This tube carries the front lens of a pocket monocular. Datum: the face of the body that it screws down on, z forward.

- Body: M15 x 0.5 thread from z -1.2 to -4.3, floor at -5.1. Above the thread, a plain 15.1 mm mouth.
- Lens: a 21 mm doublet, 20 mm clear. Its back face rests on a 20 mm circle at z 27.7. A 3 mm long M22 x 0.5 ring clamps its front at z 31.3.
- Light: the cone behind the lens needs 14.7 mm at z 5.7 and 12.6 mm at z -3.5.
- Beside it stands a cover. Stay within 9.2 mm of the axis up to z 6.7, and within 11.3 mm at z 12.7; beyond that there is room.

Expect 100 N sideways at the front end, low sun, and -10 to 50 °C. 50,000 a year.

The cover beside the barrel sets the outside: a 16 mm neck, then a cone that reaches 24 mm at z 22.1, where the room allows it. I turn it from 6061-T6 bar, polish the outside and blacken the inside.

The lens sits in a 21.1 mm bore, cut in one chucking with the M22 x 0.5 thread so that the two are concentric. The 0.1 mm of play covers the 0.01 mm that the metal shrinks on the glass in the cold.

The tube runs on to z 38.7 as a hood. Six fine grooves in the mouth and seven steps behind the lens break up glare.

The bore tapers with the light, which leaves 0.65 mm of wall at the end of the neck. The weakest section is the spigot where its thread ends, 1 mm below the shoulder: 14.4 mm across the root with a 13.2 mm bore. There 100 N x 39.7 mm / 86 mm³ = 46 MPa, far below yield.

The part in CadQuery (millimetres):

```python
"""Barrel."""

import math
import cadquery as cq

FINE = 0.5
PORT_D = 15
BARREL_D, BARREL_L, NECK_D, NECK_L, CONE_END = 24, 38.7, 16, 5.7, 22.1
BARREL_SPIGOT, THROAT_D, NECK_BORE = 3.5, 12.6, 14.7  # the bore clears the objective's whole cone of light
BAFFLE_COUNT, BAFFLE_PITCH = 7, 1.5  # steps against glare, behind the objective
APERTURE = 20
LENS_SEAT, LENS_PLAY = 27.7, 0.1
MOUTH_THREAD, MOUTH_D, THREAD_END = 22, 22.1, 34.2  # M22 x 0.5
GLARE_COUNT, GLARE_PITCH, GLARE_DEPTH = 6, 0.65, 0.15
GROOVE_W = 0.4  # glare grooves as wide as the thinnest blade
RELIEF_W = 1
BREAK = 0.2
OBJECTIVE_D, OBJECTIVE_CROWN_T, OBJECTIVE_FLINT_T = 21, 3.6, 1.4  # n 1.517 and 1.673
OBJECTIVE_FRONT_R = 48
OBJECTIVE_BACK_R = 160


def sag(radius, d):
    """Height of a spherical face over the circle d."""
    return radius - math.copysign(math.sqrt(radius**2 - d**2 / 4), radius)


def minor(d, pitch):
    """Bore for an inside thread."""
    return d - pitch


OBJECTIVE_AT = LENS_SEAT - sag(OBJECTIVE_BACK_R, APERTURE)
OBJECTIVE_RING_AT = OBJECTIVE_AT + OBJECTIVE_FLINT_T + OBJECTIVE_CROWN_T - sag(OBJECTIVE_FRONT_R, APERTURE)


def turned(outline):
    """A round piece from its (diameter, z) corners."""
    return (
        cq.Workplane("XZ")
        .polyline([(d / 2, z) for d, z in outline])
        .close()
        .revolve(360, (0, 0, 0), (0, 1, 0))
    )


def spigot(length, d=PORT_D):
    """The M15 x 0.5 end that screws into the body, up to its shoulder."""
    return [(d - 4 * BREAK, -length), (d, 2 * BREAK - length), (d, 0)]


def groove(d, z, depth):
    """A fine groove from z upward in the diameter d; a negative depth sinks it into an outer face."""
    return [(d, z), (d + 2 * depth, z), (d + 2 * depth, z + GROOVE_W), (d, z + GROOVE_W)]


GLARE_GROOVES = [THREAD_END + GLARE_PITCH * (k + 1) - GROOVE_W for k in range(GLARE_COUNT)]
MOUTH_RELIEF = OBJECTIVE_RING_AT - 1.2 * RELIEF_W
BAFFLE_RISE = (APERTURE - NECK_BORE) * BAFFLE_PITCH / (CONE_END - NECK_L)
BAFFLES = [(APERTURE - BAFFLE_RISE * (k + j), CONE_END - BAFFLE_PITCH * (k + 1)) for k in range(BAFFLE_COUNT) for j in (0, 1)]
OBJECTIVE_BORE = [(minor(MOUTH_THREAD, FINE), MOUTH_RELIEF), (OBJECTIVE_D + LENS_PLAY, MOUTH_RELIEF - 2 * BREAK), (OBJECTIVE_D + LENS_PLAY, LENS_SEAT),
                  (APERTURE, LENS_SEAT), *BAFFLES, (NECK_BORE, NECK_L), (THROAT_D, -BARREL_SPIGOT)]  # lead-in, seat, steps and throat

outside = [*spigot(BARREL_SPIGOT), (NECK_D, 0), (NECK_D, NECK_L), (BARREL_D, CONE_END), (BARREL_D, BARREL_L - BREAK), (BARREL_D - 2 * BREAK, BARREL_L)]
mouth = [(MOUTH_D, MOUTH_RELIEF), (MOUTH_D, MOUTH_RELIEF + RELIEF_W), (MOUTH_THREAD, MOUTH_RELIEF + RELIEF_W),
         (MOUTH_THREAD, THREAD_END), (MOUTH_D, THREAD_END), *[p for z in GLARE_GROOVES for p in groove(MOUTH_D, z, GLARE_DEPTH)],
         (MOUTH_D, BARREL_L - 2 * BREAK), (MOUTH_D + 4 * BREAK, BARREL_L)]

result = turned(outside + mouth[::-1] + OBJECTIVE_BORE)
```
